We need the middle bulkhead of a drone's fuselage, a plastic tube with a bore of 126 mm. It keeps the tube round under a large top hatch and holds the ends of two equipment decks.

From the tube's axis, x right and z up: both decks are 3 mm thick with their tops at z -11. The aft deck has two tabs, 14 wide, at x ±25. The forward deck has one, 24 wide, at x 0. Both must slide in and out.

The hatch frame's legs run past on both sides, between 52.8 and 65.4 degrees from the top, and reach in to a radius of 55.8. Between them the hatch, which lifts off, lies over the bulkhead; its inside is flush with the tube's bore.

Leads pass at x ±47 to ±54 (z -7 to 11), at x -16 to 21 (z 38 to 45), at x -22, z 17, and at x ±8, z -45.

At launch the forward deck, 0.6 kg, pushes aft at 6.4 g. Salt air. 30 a year.

The load is small: 0.6 kg x 62.5 m/s² = 38 N. What counts is a light, stiff disc with many openings, so I laser-cut it from 3 mm plywood and varnish it against salt air. Thirty a year need no tool.

The disc is 125.6 mm across, which leaves 0.2 mm all round: for glue where it meets the tube, and as clearance under the hatch. The edge between the two notches at the top gets no glue. The deck slots are 3.4 mm high and 0.4 mm wider than their tabs, so the decks slide without force.

Three windows on the centre line and one on each side pass the leads and save mass. Their corners are rounded by 6 or 8 mm, and the rim stays at least 4.6 mm wide beside them. Between the slots and the windows above and below, 8.8 and 12.8 mm of wood remain to carry the decks.

Two edge notches, from 52.6 to 65.6 degrees and in to a radius of 55.5 mm, clear the hatch frame's legs.

CAD program (CadQuery, mm):

```python
"""Bulkhead. Notched for the legs of the hatch frame."""

import math
import cadquery as cq

PLY = 3
SLOT_PLAY = 0.2
BODY_R = 65
BODY_WALL = 2
BORE_R = BODY_R - BODY_WALL
HATCH_ANGLE = 120
HATCH_LAP = 6
HATCH_LAND = 8
HATCH_ARCH_R = 55.8
DECK_Z = -11
POWER_TABS, AVIONICS_TABS = [(-25, 14), (25, 14)], [(0, 24)]  # x, width
SIDES = (1, -1)
MID_R = BODY_R - BODY_WALL / 2


def hatch_angle(grown):
    return HATCH_ANGLE + math.degrees(2 * grown / MID_R)


def window(points, width, height, radius):
    return (
        cq.Workplane("XZ", origin=(0, PLY, 0))
        .pushPoints(points)
        .rect(width, height)
        .extrude(2 * PLY)
        .edges("|Y")
        .fillet(radius)
    )


def shell_sector(r0, r1, start, end):
    def at(r, angle):
        a = math.radians(angle)
        return r * math.sin(a), r * math.cos(a)

    middle = (start + end) / 2
    return (
        cq.Workplane("XZ", origin=(0, PLY, 0))
        .moveTo(*at(r0, start))
        .threePointArc(at(r0, middle), at(r0, end))
        .lineTo(*at(r1, end))
        .threePointArc(at(r1, middle), at(r1, start))
        .close()
        .extrude(2 * PLY)
    )


def bulkhead(r):
    body = (
        cq.Workplane("XZ", origin=(0, PLY / 2, 0))
        .circle(r)
        .extrude(PLY)
        .cut(window([(0, 10), (0, -39)], 60, 24, 8))
        .cut(window([(0, 44)], 50, 20, 8))
    )
    for x, width in POWER_TABS + AVIONICS_TABS:
        slot = cq.Workplane("XY").box(width + 2 * SLOT_PLAY, 2 * PLY, PLY + 2 * SLOT_PLAY)
        body = body.cut(slot.translate((x, 0, DECK_Z - PLY / 2)))
    return body


notch = [hatch_angle(grown) / 2 for grown in (-HATCH_LAND - 0.3, HATCH_LAP + 0.3)]
part = bulkhead(BORE_R - SLOT_PLAY).cut(window([(s * 49.5, 2) for s in SIDES], 15, 30, 6))
for start, end in (notch, (-notch[1], -notch[0])):
    part = part.cut(shell_sector(HATCH_ARCH_R - 0.3, BODY_R, start, end))

result = part
```
